One contact has to serve both wired ends of a toy's AA battery bay. It touches a plus pole in one place and carries a soldered coil spring, 4.6 outside in 0.45 wire, in the other.

Datum: where the bay's floor meets its end wall, mid pocket, mm.

- Pocket: 14.1 wide, open to 14.8 above the floor, where the door closes it.
- Two lips, 2.8 high, stand 0.6 to 1.3 from the end wall, with a gap of 4.4 between them. A reversed cell's flat end stops on them and must stay dead. A plus pole's pip is 1.0 long.
- Cell axis: 7.25 above the floor, 0.4 to one side of mid pocket.
- Floor: 1.6 thick, with a slot 3.6 x 0.8 against the end wall.

A 28 AWG lead is soldered on behind the floor. The current is 0.4 A, or 0.9 briefly; the spring force is 4.7 N. The plate must not pull out. 400,000 a year.

The lips decide the contact's height. A bare 0.4 mm plate would leave the pip 0.9 mm to bridge, nearly all of its 1.0 mm. I press a dimple 0.4 mm high in the middle of the plate, level with the cell's axis. The plus pole then needs only 0.5 mm, and a reversed cell that stands square stops 0.5 mm short while the plate lies on the end wall. Under the spring the same dimple, 3.4 mm wide at its foot, centres the coil for soldering.

With the dimple alone, the plate can leave the end wall. Its 0.2 mm of play behind the lips lets it lean forward by 0.2 in 4.0 mm, from the tail's bend to the top of the lips. That carries the dimple's upper edge 0.49 mm outward and leaves a square reversed cell only 0.01 mm from contact. The spring at the cell's far end pushes above the lips, though, and can tip it. The thinnest AA cell, 13.5 mm across, has 1.3 mm of room between floor and door, so it tilts by up to 1.3 in 49 mm. At the dimple's upper edge, 5.75 mm above the lips, that brings its end 0.15 mm nearer, and it touches. So I press two bumps 0.15 mm high toward the cell, 2 mm above the floor and 4.5 mm to each side of the middle, where they stand behind the lips. They cut the play to 0.05 mm and keep a square reversed cell 0.35 mm off, and a tipped one 0.2 mm. The play may grow to 0.11 mm before a tipped cell touches.

The plate is stamped from DC01 steel strip and nickel-plated, which solders well and resists rust. It is 13.7 mm wide and 11.4 mm high, slides in behind the lips and has its upper corners cut off.

A 3.2 mm tail passes through the slot and is bent over by 60 degrees behind the floor. That locks the plate without a screw. The tail has a 1 mm hole for the lead, so the joint holds mechanically before it is soldered.

The part in build123d (millimetres):

```python
"""Terminal plate: x = 0 is mid pocket, y = 0 the bay's floor with +y above it, and z = 0 the end wall with +z toward the cell.
CELL_Y, BAY_FLOOR_Y and PLATE_TOP_Y count from the toy's middle plane, 8.6 below the floor."""

import math
from build123d import *

CELL_Y = 15.85
BAY_HALF = 14.85
BAY_FLOOR_Y = 8.6
BAY_RIB = (0.75, 11.4)
PLATE_T = 0.4
PLATE_CORNER = 0.25
PLATE_TOP_Y = 20
PLATE_PLAY = 0.2
DIMPLE_D, DIMPLE_HEIGHT = 2.6, 0.4
BUMP_X, BUMP_Y, BUMP_D, BUMP_HEIGHT = 4.5, 2, 0.8, 0.15  # behind the bay's lips, where they take up most of the plate's play
TAIL_WIDTH = 3.2
TERMINAL_TAIL = 5
BEND_AT, BEND_RADIUS, BEND_ANGLE = -1.2, 0.4, 60  # the tails are bent over behind the bay's floor
TERMINAL_HALF = (BAY_HALF - BAY_RIB[0]) / 2


def mirrored(points):
    return tuple((-x, z) for x, z in points[::-1])


def rod(start, end, diameter, draft=0.0):
    length = (end - start).length
    at = Plane(start, z_dir=end - start)
    if not draft:
        return Solid.make_cylinder(diameter / 2, length, at)
    return Solid.make_cone(diameter / 2, diameter / 2 + length * math.tan(math.radians(draft)), length, at)


def z_rod(x, y, diameter, z0, z1, draft=0.0):
    return rod(Vector(x, y, z0), Vector(x, y, z1), diameter, draft)


def block(us, vs, levels, draft, radius, place):
    (u0, u1), (v0, v1), rise = sorted(us), sorted(vs), place(0, 0, levels[1] - levels[0])
    wires = [Wire.make_polygon([place(u, v, level) for u, v in ((u0 - g, v0 - g), (u1 + g, v0 - g), (u1 + g, v1 + g), (u0 - g, v1 + g))])
             for level, g in zip(levels, (0, rise.length * math.tan(math.radians(draft))))]
    solid = Solid.make_loft(wires, ruled=True) if draft else Solid.extrude(Face(wires[0]), rise)
    return solid.fillet(radius, [e for e in solid.edges() if abs((e @ 1 - e @ 0).dot(rise)) > 1e-6]) if radius else solid


def y_block(xs, zs, ys, draft=0.0, radius=0.0):
    return block(xs, zs, ys, draft, radius, lambda x, z, y: Vector(x, y, z))


def beyond(y, way):
    """All that lies on one side of a plane of constant y."""
    return y_block((-90, 90), (-90, 220), (y, y + way * 90))


def plate_outline(half, tail_x, tail):
    """The right half of a contact, with its tail or half of it."""
    height, edge, inner, outer = PLATE_TOP_Y - BAY_FLOOR_Y, half - PLATE_PLAY, tail_x - TAIL_WIDTH / 2, tail_x + TAIL_WIDTH / 2
    inner_side = [(inner, 0), (inner, 0.5 - tail), (inner + 0.5, -tail)] if tail_x else []
    return [*inner_side, (outer - 0.5, -tail), (outer, 0.5 - tail), (outer, 0), (edge - 0.5, 0), (edge, 0.5), (edge, height - 2), (edge - 2, height)]


TERMINAL_OUTLINE = plate_outline(TERMINAL_HALF, 0, TERMINAL_TAIL)
TAIL_HOLE_D, TAIL_HOLE_Y, DIMPLE_Y = 1, 1.6 - TERMINAL_TAIL, CELL_Y - BAY_FLOOR_Y
BEND_LENGTH = math.radians(BEND_ANGLE) * (BEND_RADIUS + PLATE_T / 2)


def bend_axis(way):
    """For a tail that is bent toward +z (way 1) or -z."""
    return Axis((0, BEND_AT, PLATE_T / 2 + way * (BEND_RADIUS + PLATE_T / 2)), (-way, 0, 0))


def flat_contact(outline, dimples, way, holes=(), bumps=()):
    """The dimples stand at these x, level with the cells' axes, toward +z (way 1) or -z; so do the bumps, behind the lips."""
    face, behind = PLATE_T * (way > 0), PLATE_T * (way < 0)
    with BuildPart() as plate:
        with BuildSketch():
            Polygon(*outline, *mirrored(outline), align=None)
            fillet(vertices(), PLATE_CORNER)
            for at in holes:
                with Locations(at):
                    Circle(TAIL_HOLE_D / 2, mode=Mode.SUBTRACT)
        extrude(amount=PLATE_T)
        for level, mode in ((face, Mode.ADD), (behind, Mode.SUBTRACT)):
            add([*(z_rod(x, DIMPLE_Y, DIMPLE_D, level + way * DIMPLE_HEIGHT, level, 45) for x in dimples),
                 *(z_rod(x, BUMP_Y, BUMP_D, level + way * BUMP_HEIGHT, level, 45) for x in bumps)], mode=mode)
    return plate.part


def bent_contact(flat, way):
    ends = [end.moved(Pos(0, BEND_LENGTH, 0)).rotate(bend_axis(way), BEND_ANGLE) for end in (flat & beyond(BEND_AT - BEND_LENGTH, -1)).solids()]
    with BuildPart() as plate:
        add(flat & beyond(BEND_AT, 1))
        revolve(plate.faces().group_by(Axis.Y)[0], bend_axis(way), BEND_ANGLE)
        add(ends)
    return plate.part


fitted = True

flat = flat_contact(TERMINAL_OUTLINE, [0], 1, [(0, TAIL_HOLE_Y)], [-BUMP_X, BUMP_X])

result = bent_contact(flat, 1) if fitted else flat
```
